The tube head of a mobile X-ray unit, 24 kg, tilts between the two arms of a yoke, and the yoke itself can be rolled to any side. Taking the tilt axis as datum, the head's friction washers bear at 122 mm to each side of the middle, on 16 mm journals, and the head's corners sweep a radius of 212.5 mm, the conduit elbow on its rear wall 213.9 mm. Behind it, a block with a spindle takes two M8 countersunk screws, 10 mm above and below the middle. Each arm also carries a hand grip on M6 screws 50 and 160 mm behind the axis, and an M6 stop pin 12 mm behind and 12 mm above it. 200 yokes a year.

Rolled by 90 degrees, the yoke is loaded across its thin side. If one arm takes the whole head, the moment at the bend is 24 x 9.81 x 0.215 = 51 N m. Flat bar of 63 x 9.53 mm has a section modulus of 954 mm3 that way, so the stress is 53 MPa, a third of the 160 MPa at which 5052-H32 yields.

One bent bar replaces three welded pieces. The inside radius is 20 mm, about twice the thickness. The bar must be 5052-H32, which takes 1.5 times at this thickness; 6061-T4 needs about 3.5 times, 33 mm, and is likely to crack here, the harder T6 even more so.

The arms stand 244 mm apart to meet the washers. The cross piece lies 215 mm behind the axis, which clears the head's corners by 2.5 mm and the conduit elbow by only 1.1 mm. The arm ends are milled round about the tilt axis. All holes follow after bending, in line through both arms, because bending would shift them. A 2 mm dot on each arm's top edge marks the tilt.

The model, in CadQuery:

```python
"""Yoke."""

import math
import cadquery as cq

SIDES = (-1, 1)  # near, far


def sin(angle):
    return math.sin(math.radians(angle))


def cos(angle):
    return math.cos(math.radians(angle))


def polar(r, *angles):
    return [(r * cos(a), r * sin(a)) for a in angles]


PL10 = 9.53
SPINDLE_SCREW_Z = 10
YOKE_H, YOKE_Y, YOKE_X, YOKE_R = 63, 122, 215, 20
HANDGRIP_X = (50, 160)
JOURNAL_D = 16
INDEX_D = 2  # the dots that the tilt is read against
TILT_RANGE = (-15, 105)
TILT_PIN_R = 17
TILT_PIN = polar(TILT_PIN_R, 90 - sum(TILT_RANGE) / 2)[0]

outer = YOKE_Y + PL10

# the space between the arms
inside = (
    cq.Workplane("XY", origin=(-YOKE_H, 0, 0))
    .box(YOKE_H + YOKE_X, 2 * YOKE_Y, YOKE_H, centered=(False, True, True))
    .edges("|Z and >X")
    .fillet(YOKE_R)
)

# side view with round arm ends, bent at the far corners
yoke = (
    cq.Workplane("XZ")
    .moveTo(0, -YOKE_H / 2)
    .lineTo(YOKE_X + PL10, -YOKE_H / 2)
    .lineTo(YOKE_X + PL10, YOKE_H / 2)
    .lineTo(0, YOKE_H / 2)
    .threePointArc((-YOKE_H / 2, 0), (0, -YOKE_H / 2))
    .close()
    .extrude(outer, both=True)
    .edges("|Z and >X")
    .fillet(YOKE_R + PL10)
    .cut(inside)
)

# journals, tilt pin and handgrip screws, through both arms
arm = cq.Workplane("XZ", origin=(0, -outer, 0))
yoke = yoke.copyWorkplane(arm).hole(JOURNAL_D, 2 * outer)
yoke = yoke.copyWorkplane(arm).pushPoints([TILT_PIN]).hole(6, 2 * outer)
yoke = yoke.copyWorkplane(arm).pushPoints([(k, 0) for k in HANDGRIP_X]).hole(6.6, 2 * outer)

# spindle screws, countersunk from the inside
yoke = (
    yoke.copyWorkplane(cq.Workplane("ZY", origin=(YOKE_X, 0, 0)))
    .pushPoints([(s * SPINDLE_SCREW_Z, 0) for s in SIDES])
    .cskHole(9, 18, 90, depth=PL10)
)

# index dots
yoke = (
    yoke.copyWorkplane(cq.Workplane("XY", origin=(0, 0, YOKE_H / 2)))
    .pushPoints([(0, s * (YOKE_Y + PL10 / 2)) for s in SIDES])
    .hole(INDEX_D, 1.5)
)

result = yoke
```
